One deck a year is needed for the flooded tail of a survey submarine, to carry four upward-facing units. The datum is the front face of a bulkhead on the centreline: the units stand 50, 230, 420 and 510 mm ahead of it, the one at 230 mm with a 192 mm square of M6 screws and 13 kg, the others with 52 mm squares and about 1 kg each, and every unit has a plug under its centre that needs a 26 mm hole. The deck rests on two 40 mm square aluminium tubes centred 290 mm to each side, with a frame ring 613 mm ahead of the bulkhead; cables drop past it about 450 mm ahead, a bundle 98 mm wide centred 147 mm to port and a single 8 mm lead 125 mm to starboard, and must stay behind when the whole tail is drawn aft.

The units weigh about 16 kg, so even a 2 g snatch brings only some 320 N. An 8 mm plate of 6061-T6 is stiff enough between the tubes and gives the M6 screws eight turns of thread, with no nuts to reach underneath. It is laser-cut, then tapped.

The plate is 600 mm wide. It lies on 30 mm of each tube and leaves 10 mm of the tube's top bare for the fillet weld. It is 580 mm long and ends 33 mm short of the frame ring.

The cables decide the front edge. Closed holes would trap them when the tail comes off, so two notches open forward. Each is 140 mm wide and 160 mm deep, with 20 mm corner radii. The tongue left between them is 154 mm wide, enough for the two small units that stand there.

CAD program (CadQuery, mm):

```python
"""Tail upper deck.

The origin is the middle of the plate's underside; x runs to port, y aft and z up. The bulkhead's front face lies at y = 290.
"""

import cadquery as cq

MID = 3075
TUBE_L = 3000
TUBE_PITCH = 294
BEDDING_T = 5
SEAT_T = 19
SEAT_FACE = TUBE_L / 2 + BEDDING_T + SEAT_T  # from the middle of the centre section
CLAMP_T = 30
RING_STAND = 66
RING_T = 20
RING_FACE = SEAT_FACE + CLAMP_T + RING_STAND + RING_T
FRAME_RING_T = 12
TAIL_FRAME_Y = MID + RING_FACE + FRAME_RING_T
LONGERON = 40
LONGERON_X = 290
DECK_T = 8
TAIL_BULKHEAD_Y = 5340
DECK_W, DECK_END = 2 * LONGERON_X + LONGERON / 2, 33
DECK_NOTCH = (140, 160)
FLANGE_EDGE = 9
SOCKET_HOLE = 26
FLANGE_THREAD = 6

first, last = TAIL_FRAME_Y + DECK_END, TAIL_BULKHEAD_Y
length, middle = last - first, (first + last) / 2

UNITS = {  # flange, y
    "Isolator": ((70, 70), 4830),
    "Aft mast": ((70, 70), 4920),
    "Upward profiler": ((210, 210), 5110),
    "Tail beacon": ((70, 70), 5290),
}


def corners(width, length, y):
    return [(i * width / 2, y + j * length / 2) for j in (-1, 1) for i in (-1, 1)]


socket_places = [(0, y - middle) for _, y in UNITS.values()]
flange_holes = [
    p for flange, y in UNITS.values() for p in corners(*(size - 2 * FLANGE_EDGE for size in flange), y - middle)
]

# open-ended, so that the cables slip out when the tail is drawn aft
notches = (
    cq.Workplane("XY", origin=(0, -length / 2, 0))
    .rarray(TUBE_PITCH, 1, 2, 1)
    .rect(DECK_NOTCH[0], 2 * DECK_NOTCH[1])
    .extrude(DECK_T)
    .edges("|Z")
    .fillet(20)
)

plate = (
    cq.Workplane("XY")
    .box(DECK_W, length, DECK_T, centered=(True, True, False))
    .cut(notches)
    .faces(">Z")
    .workplane(origin=(0, 0, 0))
    .pushPoints(socket_places)
    .hole(SOCKET_HOLE)
    .faces(">Z")
    .workplane(origin=(0, 0, 0))
    .pushPoints(flange_holes)
    .hole(FLANGE_THREAD)
)

result = plate
```
